In the front of a drive carrier, a perforated metal sheet only 0.1 mm thick must be held flat against the plastic front, and a steel frame must stand at a set distance behind it. Please design the piece between them.

Datum: carrier front for z, centre for x, middle plane for y; all in mm. The thin sheet's rear face is at z 10.7. The frame's web is at z 13.6, but dips to z 13.0 in dimples 4.4 across, round two 2.2 screws at x -29.4 and -13.4, y 0. These screws clamp the whole stack. There is room from x -32.5 to 26.4 and y ±7.5. Cooling air, 1 l/s, flows straight through from front to back. A sprung tongue 3 wide rises from the sheet to the frame between x -25.3 and -17.6, and must move freely. Quantity: 200,000 a year.

Air and the tongue need the middle open, and the sheet needs backing along its edges. Two long bars therefore do most of the work, 1.4 mm wide and 2.1 mm high, with 11.6 mm free between them.

Each screw passes through a round boss, 4.8 mm across and 2.3 mm high, that fills the space between sheet and dimple. The clamping force goes straight through it and bends nothing. A 1.2 mm rib ties each boss to both bars. At the far end a third rib rises the full 2.9 mm to the flat web. The frame thus bears on two bosses and one rib, while the bars stop 0.8 mm short of it.

The piece is moulded in PC-ABS in a plain two-part mould. All openings run along the pull, so no slides are needed. It is gated on the outside of one bar, opposite a rib.

The model, in FreeCAD:

```python
"""Spacer. Two bars joined by ribs: it backs the shield, bears the frame and lets the air through."""

import FreeCAD as App
import Part
from FreeCAD import Vector

SIDES = (-1, 1)
DRIVE_H = 15
HALF = DRIVE_H / 2
FRAME_Z = 13.6
BOSS_X, BEZEL_HOLE_D, DIMPLE = (-29.4, -13.4), 2.5, (4.4, 0.6)
DIMPLE_Z = FRAME_Z - DIMPLE[1]
FOOT_X = 32.5
BEZEL_H = 10.6
BOSS_D = 4.8
STOP_X = 26.4
SHIELD_T = 0.1
SHIELD_TOP = BEZEL_H + SHIELD_T
SPACER_TOP = 12.8
PLATE_END = STOP_X - 0.3


outer, inner = HALF - 0.3, HALF - 1.7
bar_start = 0.2 - FOOT_X
bosses = [Vector(x, 0, SHIELD_TOP) for x in BOSS_X]
rib_h = DIMPLE_Z - SHIELD_TOP

bars = [
    Part.makeBox(
        PLATE_END - bar_start,
        outer - inner,
        SPACER_TOP - SHIELD_TOP,
        Vector(bar_start, min(s * inner, s * outer), SHIELD_TOP),
    )
    for s in SIDES
]
ribs = [Part.makeBox(1.2, 2 * inner, rib_h, p - Vector(1.2 / 2, inner, 0)) for p in bosses]
ribs += [Part.makeCylinder(BOSS_D / 2, rib_h, p) for p in bosses]
holes = [Part.makeCylinder(BEZEL_HOLE_D / 2, rib_h, p) for p in bosses]
end_rib = Part.makeBox(
    1.4, 2 * inner, FRAME_Z - SHIELD_TOP, Vector(PLATE_END - 1.4, -inner, SHIELD_TOP)
)

result = bars[0].multiFuse(bars[1:] + ribs + [end_rib]).cut(holes).removeSplitter()
Part.show(result)
```
